- Job: turn the push of a mower's lift actuators into lift at one front corner of the cutting deck. Datum is the pivot axis, deck raised.
- Pivot pin: 11.94 mm.
- Deck pin: 160 mm straight behind, 12 mm, in a pressed-in plastic bush of 14 mm outside diameter.
- Actuator and tie-rod bolt: M8, 13.8 mm ahead, 55.3 mm above.
- Cross tube from the other levers: 25.4 mm, 35.9 mm ahead, 98.7 mm above, joined rigidly.
- Across, 7.6 mm is left for this piece and its play, between the frame's pivot and the deck's hanger.
- Worst load: the other corners hang free and this one jams. The bolt brings 43 N m and the tube 128 N m, and all of it leaves at the deck pin.
- Swing: 54°. Mud and water. 800 a year.

With one corner jammed, 171 N m pushes 1.07 kN at the end of the 160 mm arm. Only 7.6 mm is free across, so the strength has to come from depth. The crank is one flat piece of 6.35 mm S235, laser cut, which leaves 1.3 mm for play.

The arm tapers from 38 mm deep round the pivot to 30 mm at the deck pin. Just behind the pivot it is 37 mm deep, and 1,070 N × 141 mm on 1,450 mm³ gives about 100 MPa. The ring round the tube is 5.2 mm wide; the tube's 128 N m stresses it to about 145 MPa. A 20 mm radius fills the inner corner between the two legs.

The bush hole is reamed to 14 mm after the tube has been welded in, since welding would distort a finished seat.

The part in CadQuery (millimetres):

```python
"""Front crank."""

import math
import cadquery as cq

HEAVY = 6.35
ARM, LINK_R, LINK_ANGLE, CROSS_R, CROSS_ANGLE = 160, 57, 104, 105, 110
CROSS_TUBE = 25.4
PIN_HOLE = 12.2
BUSH_SEAT = 14


def polar(centre, r, angle):
    return centre[0] + r * math.cos(math.radians(angle)), centre[1] + r * math.sin(math.radians(angle))


def hull(a, b):
    """The plate inside a taut band round two wheels (x, z, r)."""
    along = math.degrees(math.atan2(b[1] - a[1], b[0] - a[0]))
    lean = math.degrees(math.acos((a[2] - b[2]) / math.dist(a[:2], b[:2])))
    return (
        cq.Workplane("XZ")
        .moveTo(*polar(a, a[2], along - lean))
        .lineTo(*polar(b, b[2], along - lean))
        .threePointArc(polar(b, b[2], along), polar(b, b[2], along + lean))
        .lineTo(*polar(a, a[2], along + lean))
        .threePointArc(polar(a, a[2], along + 180), polar(a, a[2], along - lean))
        .close()
        .extrude(HEAVY / 2, both=True)
    )


LINK = polar((0, 0), LINK_R, LINK_ANGLE)  # the link pin and the cross tube, from their lever's pivot
CROSS = polar((0, 0), CROSS_R, CROSS_ANGLE)


def bell_crank(end, r, tube):
    return (
        hull((0, 0, 19), (ARM, 0, 15))
        .union(hull((0, 0, 19), (*end, r)))
        .edges(cq.selectors.NearestToPointSelector((18, 0, 20)))
        .fillet(20)
        .copyWorkplane(cq.Workplane("XZ", origin=(0, -HEAVY / 2, 0)))
        .pushPoints([(0, 0)])
        .hole(PIN_HOLE)
        .pushPoints([(ARM, 0)])
        .hole(BUSH_SEAT)
        .pushPoints([LINK])
        .hole(2 * 4.1)
        .pushPoints([end])
        .hole(tube + 0.2)
    )


result = bell_crank(CROSS, 18, CROSS_TUBE)
```
